The elbow of a 400 kg robot arm is pulled by a link rod. This pin joins the link's lower eye to the crank that drives it, and is held on one side only. Distances run along the pin from the link's middle plane.

- The crank's boss spans 45 to 140 mm and is bored 65 mm right through. The far face is machined flat over 96 mm diameter.
- The link's bearing stack spans -45 to 45 mm: two tapered roller cones of 65 mm bore with a spacer between them and a collar at each end.
- An 86 mm cap with three M10 × 25 screws on a 38 mm circle, 10 mm thick, clamps the stack from the free end.
- The link pulls 85 kN at the middle plane with full payload, and about 170 kN at the drive's peak.
- The cones must not creep on the pin.
- 60 needed a year.

The pin is a cantilever: the link pulls 45 mm from the crank's face. On 65 mm diameter, 85 kN gives 85,000 × 45 / 26,960 = 142 MPa, and the 170 kN peak gives 284 MPa. That calls for 42CrMo4 rather than plain steel.

One ground diameter of 65.04 mm runs the whole length, so it presses into the crank's bore and the cones press onto it. A head of 86 × 12 mm seats on the crank's far face and takes the pull of the cap's screws.

The free end stops at -44.5 mm, half a millimetre short of the stack. The cap therefore clamps the bearings and never bottoms on the pin. Its three M10 threads are 18 mm deep, for 14.5 mm of screw.

The pin is turned, tapped in a jig and ground.

CAD program (build123d, mm):

```python
"""Crank pin. z is the distance from the middle plane."""

from math import atan2, cos, radians, sin, tan
from typing import NamedTuple
from build123d import *

class Bolts(NamedTuple):
    """A pattern of class 12.9 screws: thread, length, and their places on the joint face."""
    size: int
    length: int
    points: list

    def at(self, *faces):
        return [face * Pos(x, y) for face in faces for x, y in self.points]


def circle(count, d, start=0, skip=()):
    turns = [radians(start + 360 * k / count) for k in range(count) if k not in skip]
    return [(d / 2 * cos(a), d / 2 * sin(a)) for a in turns]


def under(z=0):
    return Pos(0, 0, z) * Rot(180, 0, 0)


PITCH = {3: 0.5, 4: 0.7, 5: 0.8, 6: 1, 8: 1.25, 10: 1.5, 12: 1.75, 16: 2, 20: 2.5, 24: 3}
TAP_DRILL = {3: 2.5, 4: 3.3, 5: 4.2, 6: 5, 8: 6.8, 10: 8.5, 12: 10.2, 16: 14, 20: 17.5, 24: 21}
LEAD_IN = 1
TIGHT = 0.04
PIN_D, PIN_Y, PIN_BOSS = 65, 45, (136, 48, 140)  # PIN_Y: the faces that clamp the link's bearings; the boss runs from PIN_Y to the last figure of PIN_BOSS
CAP = (86, 10)
CAP_SCREWS = Bolts(10, 25, circle(3, 38))


def flat(points, plane=Plane.XY, inset=0):
    """A sketch through corners (u, v, radius), drawn inset from them."""
    spots = [Vector(p[0], p[1]) for p in points]
    if sum(a.cross(b).Z for a, b in zip(spots, spots[1:] + spots[:1])) < 0:
        spots, points = spots[::-1], points[::-1]
    rim = []
    for before, here, after, point in zip(spots[-1:] + spots, spots, spots[1:] + spots[:1], points):
        a, b = (here - before).normalized(), (after - here).normalized()
        turn = atan2(a.cross(b).Z, a.dot(b))
        inward = Vector(-(a + b).Y, (a + b).X).normalized()
        here += inward * (inset / cos(turn / 2))
        convex = 1 if turn > 0 else -1
        r = max(point[2] - inset * convex, 3) if point[2:] and point[2] else 0
        leg = r * tan(abs(turn) / 2)
        rim.append((here - a * leg, here + inward * (convex * r * (1 / cos(turn / 2) - 1)), here + b * leg))
    with BuildSketch(plane) as sketch:
        with BuildLine():
            for (start, middle, end), following in zip(rim, rim[1:] + rim[:1]):
                if (end - start).length > 1e-6:
                    ThreePointArc(start, middle, end)
                if (following[0] - end).length > 1e-6:
                    Line(end, following[0])
        make_face()
    return sketch.sketch


def half_section(start, outside, inside=(), edge=LEAD_IN):
    """Half the section of a turned piece from steps (diameter, up to z), with its outer corners chamfered."""
    def steps(rows):
        return [(d / 2, z) for (d, end), begin in zip(rows, [start] + [row[1] for row in rows]) for z in (begin, end)]
    points = [Vector(p) for p in steps(outside) + steps(inside or [(0, outside[-1][1])])[::-1]]
    rim = []
    for before, here, after in zip(points[-1:] + points, points, points[1:] + points[:1]):
        a, b = here - before, after - here
        size = min(edge, 0.3 * a.length, 0.3 * b.length)
        rim += [here - a.normalized() * size, here + b.normalized() * size] if here.X and size > 0.25 and a.cross(b).Z > 0 else [here]
    return flat([(p.X, p.Y) for p in rim], Plane.XZ)


def put(shape, places=(Location(),), mode=Mode.ADD):
    add([shape.moved(place) for place in places], mode=mode)


def cut(shape, places=(Location(),)):
    put(shape, places, Mode.SUBTRACT)


def bore(places, *steps, above=0, lead=0):
    """Round steps (diameter, depth) down from each face, with a lead-in; above clears what stands over the face."""
    rim = [(0, above), (steps[0][0] / 2 + lead, above)] + [(steps[0][0] / 2 + lead, 0)] * bool(above and lead)
    rim += [(steps[0][0] / 2, -lead)] * bool(lead)
    for (d, depth), following in zip(steps, (*steps[1:], (0, 0))):
        rim += [(d / 2, -depth), (following[0] / 2, -depth)]
    with BuildPart(mode=Mode.PRIVATE) as tool:
        revolve(flat(rim, Plane.XZ), Axis.Z)
    cut(tool.part, places)


def tap(places, size, depth, above=0):
    """Blind tapped holes; the drill goes two pitches deeper."""
    bore(places, (size, depth), (TAP_DRILL[size], depth + 2 * PITCH[size]), above=above)


with BuildPart() as pin:
    revolve(half_section(0.5 - PIN_Y, [(PIN_D + TIGHT, PIN_BOSS[2]), (CAP[0], PIN_BOSS[2] + 12)]), Axis.Z)
    tap(CAP_SCREWS.at(under(0.5 - PIN_Y)), 10, 18)

result = pin.part
```
